Two upright walls flank a drip well inside a robot's cabinet. They hold its sloping floor above the electrics, and must keep splashes in.

Datum: distances forward from the well's rear end, heights above the plate that carries the electrics.
- Floor, upper surface: height 132.4 from 0 to 74; a step up to 220.4; then a straight slope to 402.4 at 439. The sheet is 1.5 thick.
- Cabinet top, underside: 509.9. Front panel, inner face: 444.5. No metal may touch either; a soft seal may.
- Fixing angles on the plate, each 60 long, centred at 49 and 383.
- A partition stands under the floor, 4.5 to 6 from the rear end.
- Cables cross below the wall between 85 and 345, and at 420, all at least 15 below the floor's upper surface.
- Electrical units stand right under one wall between 85 and 328, up to 160 high.
- One wall also carries a 6 kg switchboard on its outer face.
- 200 walls a year.

Wall and supports can be one flat piece. Two legs reach down from the wall to the fixing angles, and the space between them lets the cables through and clears the electrical units. Cut on the laser from 1.52 mm DC01, it needs no bend and no separate feet, and a flat piece fits either side of the well.

Each leg is 60 mm wide, as long as its angle. The rear leg stops 13 mm short of the partition.

Along the slope the lower edge runs 6 mm below the floor's upper surface. The floor takes under 2 mm of that, so about 4 mm is left as a land for a sealing weld. At the rear the wall ends flush with the shelf's underside, where the partition stands.

The top and front edges stay 2.5 mm clear of cabinet top and panel. Left open, that slit would let splashes pass over the wall's edge to the electrics. So a soft foam strip, 12 mm wide and 4 mm thick, is glued to the outer face along both edges, once the well is welded and painted. It stands 3.5 mm past the metal, and cabinet top and panel squeeze it to 2.5 mm; the metal itself still touches neither. On the inner face the strip would stand partly in the cabinet's opening, with nothing to squeeze it. The welded floor stiffens the wall under the switchboard. Exposed corners have a 3 mm radius.

The part in CadQuery (millimetres):

```python
"""Well wall, in the robot's coordinates: the well's rear end is at x = 34 and forward is -x; the top of the plate that carries the electrics is at z = 391.62."""

import cadquery as cq

SKIN = 1.52
PLATE_S = 4.76
PLATE_L = 9.53
LOW_Z = 317
RAIL = 50.8
RAIL_Z = LOW_Z + PLATE_L
DECK = RAIL_Z + RAIL + PLATE_L  # underside of the plate that carries the electrics
TOP_Z = 903
WELL_FRONT, WELL_STEP, WELL_X1, WELL_Z, WELL_TOP, WELL_LEG_XS = (-405, 794), (-40, 612), 34, 524, TOP_Z - 4, (-349, -15)
CLEAT_L = 60
TRAY_Z = DECK + PLATE_S


def well_slope(x):
    (x0, z0), (x1, z1) = WELL_FRONT, WELL_STEP
    return z0 + (z1 - z0) * (x - x0) / (x1 - x0)


front, rear, land = WELL_FRONT[0] - 3, WELL_X1, 6  # a foam strip, glued on after painting, closes the gaps past the top and front edges
(a0, a1), (b0, b1) = ((x - CLEAT_L / 2, x + CLEAT_L / 2) for x in WELL_LEG_XS)
under = lambda x: (x, well_slope(x) - land)


def rounded(edge):
    """All corners but the feet's and the lower rear one."""
    c = edge.Center()
    return c.z > TRAY_Z + 1 and not (c.x > rear - 1 and c.z < WELL_Z)


wall = (
    cq.Workplane("XZ")  # u = x, v = z, thickness toward -y
    .polyline([
        (front, WELL_TOP), under(front),
        under(a0), (a0, TRAY_Z), (a1, TRAY_Z), under(a1),
        under(b0), (b0, TRAY_Z), (b1, TRAY_Z), (b1, WELL_Z - SKIN),
        (rear, WELL_Z - SKIN), (rear, WELL_TOP),
    ])
    .close()
    .extrude(SKIN)
    .edges("|Y")
    .filter(rounded)
    .fillet(3)
)

result = wall
```
